This piece closes the front of a pipette's drive frame after screw, nut and motor are laid in. Heights are from the frame's lower end, depths forward from the drive axis. From height 8.5 to 41.5 the frame itself reaches 3.5 mm forward; above that it ends at the axis. Its threaded nose, below 8.5, reaches 6.5 mm forward and has an 11.4 mm wide front opening, and a collar screws over it. From 8.5 to 10 the handle's floor lies round the frame, with a 15.1 mm hole. Inside are a nut 10.9 mm across, with a front lug 1.8 mm wide that reaches 7.3 mm forward and sweeps heights 12.5 to 39.5; a ball bearing, 11 × 5 mm, at 43.5; and a gearbox, 12 × 10 × 9 mm, at 59.5. The frame has screw pilots at x = ±8.5, height 53. A circuit board lies 7.6 mm forward, with tracks on its back. The bearing pushes both ways with 107 N, half of it here. Dry, 15 to 40 °C; 5,000 a year.

The cover shares the bearing's thrust with the frame, so it needs the same stiffness and growth with heat: glass-filled PBT, moulded, with all its half seats open to the rear.

Its body reaches from height 10 to 70.1, which takes in the whole gearbox. Two lips, 1.4 mm thick, hold the bearing's front half against 54 N in either direction. A flat-sided pocket keeps the gearbox from turning. The lower part is cut back to leave 0.1 mm above the frame's cheeks.

A slot, 2.1 mm wide and 27 mm long, guides the front lug and matches its sweep. Below, a curved tongue 11.2 mm wide fills the nose's opening. Its outside lies on a 15 mm circle, so it stays clear of the collar's thread.

Posts at x = ±8.5 take the screws through clearance holes. A recess 0.4 mm deep and 12 mm wide in the front face keeps plastic off the board's tracks.

The part in build123d (millimetres):

```python
"""Drive cover. Z runs up the drive axis, with the frame's lower end at Z = 135.5; the front is toward -Y."""

from build123d import *

DRAFT = 1
FILL, BLOW_OUT, EJECT = 17, 2.5, 4  # piston travel: 334 uL above home, blow-out and ejection below it
DOWN = BLOW_OUT + EJECT
PILOT = 1.8
CLEAR = 2.4
NOSE_D = 18
NOSE_Z = 135.5
WAIST_D = 15
FLANGE_D = 19
FLANGE_Z = 145.5
HANDLE_Z0 = 144
CASE_HALF = 7.3
CASE_Y = 7.6
CASE_BORE = 11.4
CASE_Z0 = 148
COVER_Z1 = 205.6
CHEEK_Y = 3.5
CHEEK_Z = 177
BEARING_Z = 179
BEARING_D = 11
BEARING_W = 5
LUG_W = 1.8
LUG_H = 3.5
MOTOR_Z = 195
MOTOR_W = 12
MOTOR_H = 10
TONGUE_Z = 165
POST_X = 8.5
COVER_SCREW_Z = 188.5
LOW = (Align.CENTER, Align.CENTER, Align.MIN)
CUT = Mode.SUBTRACT


def across(y):
    """The sketch plane at depth y: X to the right, Z up, facing the front."""
    return Plane.XZ.offset(-y)


def revolved(*points, rounds=()):
    """A body of revolution about Z from (radius, height) corners; rounds are (corner's number, radius)."""
    with BuildPart() as body:
        with BuildSketch(Plane.XZ) as section:
            Polygon(*points, align=None)
            for corner, radius in rounds:
                fillet(section.vertices().sort_by_distance(points[corner])[0], radius)
        revolve(axis=Axis.Z)
    return body.part


def peg(start, end, d0, d1=None):
    """A round boss or hole from start to end, tapering from d0 to d1."""
    way = Vector(end) - Vector(start)
    plane = Plane(start, z_dir=way)
    return Solid.make_cone(d0 / 2, d1 / 2, way.length, plane) if d1 else Solid.make_cylinder(d0 / 2, way.length, plane)


def rib(x, z, width, height, y0, y1, draft=DRAFT):
    """A block that is width x height at depth y0 and narrows toward y1."""
    with BuildPart() as block:
        with BuildSketch(across(y0)), Locations((x, z)):
            Rectangle(width, height)
        extrude(amount=y0 - y1, taper=draft)
    return block.part


def drive_case(side, top):
    """What frame and cover share: the nose, the nut's bore and slot, the bearing's seat and the motor's pocket."""
    r, seat, lip = CASE_BORE / 2, BEARING_D / 2, BEARING_D / 2 - 0.7
    b0, b1, nose, waist, shoulder = BEARING_Z - 0.1, BEARING_Z + BEARING_W, NOSE_D / 2, WAIST_D / 2, HANDLE_Z0 - 0.05
    with BuildPart() as case:
        with BuildSketch(Plane.XY.offset(CASE_Z0)) as section:
            Polygon((-CASE_HALF, 0), (CASE_HALF, 0), (CASE_HALF - 0.13, side * CASE_Y), (0.13 - CASE_HALF, side * CASE_Y), align=None)
            fillet(section.vertices().filter_by(lambda v: abs(v.Y) > 1), 3)
        extrude(amount=top - CASE_Z0, dir=(0, 0, 1))
        foot = revolved((0, NOSE_Z), (nose - 0.6, NOSE_Z), (nose, NOSE_Z + 0.6), (nose, shoulder), (waist, shoulder), (waist, FLANGE_Z), (FLANGE_D / 2, FLANGE_Z), (FLANGE_D / 2, CASE_Z0), (0, CASE_Z0))
        add(foot & rib(0, FLANGE_Z, 30, 30, 0, side * 15, 0))
        for x in (-POST_X, POST_X):
            add(peg((x, 0, COVER_SCREW_Z), (x, side * CASE_Y, COVER_SCREW_Z), 5, 4.8))
            add(peg((x, 0, COVER_SCREW_Z), (x, side * CASE_Y, COVER_SCREW_Z), *((PILOT + 0.05, PILOT - 0.1) if side > 0 else (CLEAR + 0.1, CLEAR - 0.05))), mode=CUT)
        add(revolved((0, NOSE_Z), (r, NOSE_Z), (r, b0 - 1.4), (lip, b0 - 1.4), (lip, b0), (seat, b0), (seat, b1), (lip, b1), (lip, b1 + 1.4), (r, b1 + 1.4), (r, MOTOR_Z), (0, MOTOR_Z)), mode=CUT)
        add(rib(0, (MOTOR_Z + top) / 2, MOTOR_W + 0.3, top - MOTOR_Z + 0.4, 0, side * (MOTOR_H / 2 + 0.1), 0.6), mode=CUT)  # the motor floats on the screw
        add(rib(0, CASE_Z0 + (DOWN + FILL + LUG_H) / 2, LUG_W + 0.3, DOWN + FILL + LUG_H, side * 4, side * 11, 0), mode=CUT)
    return case.part


def cheeks(gap=0):
    """The frame's share of the front half. It makes the frame a channel, open just enough for the nut to go in."""
    return rib(0, NOSE_Z, 30, 2 * (CHEEK_Z - NOSE_Z + gap), 0, -CHEEK_Y, 0.6)


def make_ring(outer, inner, length):
    """A ring standing on z = 0, here for the tongue's curve; with no bore, a chamfered disc."""
    with BuildPart() as ring:
        Cylinder(outer / 2, length, align=LOW)
        if inner:
            Cylinder(inner / 2, length, align=LOW, mode=CUT)
        else:
            chamfer(ring.edges().filter_by(GeomType.CIRCLE), 0.15)
    return ring.part


with BuildPart() as cover:
    add(drive_case(-1, COVER_Z1))
    add([cheeks(0.1), rib(0, NOSE_Z, 30, 2 * (FLANGE_Z - NOSE_Z), 0, -10, 0)], mode=CUT)
    tongue = rib(0, FLANGE_Z, CASE_BORE - 0.2, 20, -CHEEK_Y, -10, 0.6)  # it closes the nose, clear of the collar's thread
    add(tongue & Pos(0, 0, NOSE_Z + 0.5) * make_ring(WAIST_D, CASE_BORE, FLANGE_Z - NOSE_Z - 0.5))
    with Locations((0, -CASE_Y, (TONGUE_Z + COVER_Z1) / 2)):  # clear of the board's tracks
        Box(12, 0.8, COVER_Z1 - TONGUE_Z + 2, mode=CUT)

result = cover.part
```
